The brush roller of a solar panel washer is located at its driven end. Its other end needs a bearing holder that lets the plastic roller grow in the sun. 200 a year.

Datum: z = 0 on the inner face of a 10 mm end plate, z toward the roller, on the roller's axis.

1. The plate has a single 9 mm hole on the axis and a flat face 50 mm across.
2. The roller's journal is 14.98 mm in diameter. Cold, it ends at z = 16; it moves up to 6 mm toward the plate when warm.
3. Behind the journal, the roller's 57 mm end face comes as near as z = 32.
4. Bearing: sealed, 15 × 32 × 9, with its outer side at z = 16 and replaceable with hand tools.
5. Load 75 N radial at 300 r/min, in spray.

Growth sets the depth. The journal needs 6 mm of free space beyond the bearing, so behind the seat the bore continues for 6 mm at 26 mm diameter. That gives the outer ring a 3 mm shoulder and lets the journal pass.

Behind this relief stand 10 mm of solid back with an M8 thread through it. One stud through the plate's 9 mm hole holds the cup, and the 42 mm back face bears on the plate and keeps it square.

The load is light and fixed in direction, so the outer ring can be a sliding fit in a plain 32 mm seat. A circlip groove 33.7 mm in diameter and 1.3 mm wide retains it, and a fitter changes the bearing with circlip pliers.

The cup ends at z = 29, 3 mm short of the hot roller. Everything lies on one axis, so it is turned from 6061-T6 bar, tapped from the back and anodised.

CAD program (CadQuery, mm):

```python
"""Bearing cup."""

import cadquery as cq

B6002 = (15, 32, 9, 20.4)
SHOULDER_R = B6002[1] / 2 - 3  # behind the outer ring
BORE_GROOVE, BORE_GROOVE_W = 33.7, 1.3  # DIN 472 groove in a 32 bore
LEAD_IN = 0.5
CUP_D, CUP_L, CUP_BACK, CUP_RELIEF = 42, 29, 10, 6  # the relief lets the roller grow with 35 K
CUP_BEARING = CUP_BACK + CUP_RELIEF + B6002[2]

floor = CUP_BACK + CUP_RELIEF
groove = cq.Workplane("XY", origin=(0, 0, CUP_BEARING)).circle(BORE_GROOVE / 2).extrude(BORE_GROOVE_W)
cup = (  # tapped M8 through its back
    cq.Workplane("XY")
    .circle(CUP_D / 2)
    .extrude(CUP_L)
    .faces("<Z").edges().chamfer(LEAD_IN)
    .faces(">Z").edges().chamfer(1)
    .faces(">Z").workplane().hole(B6002[1], CUP_L - floor)
    .faces(">Z").edges(cq.selectors.RadiusNthSelector(0)).chamfer(LEAD_IN)
    .faces(">Z").workplane().hole(2 * SHOULDER_R, CUP_L - CUP_BACK)
    .faces(">Z").workplane().hole(8)
    .cut(groove)
)

result = cup
```
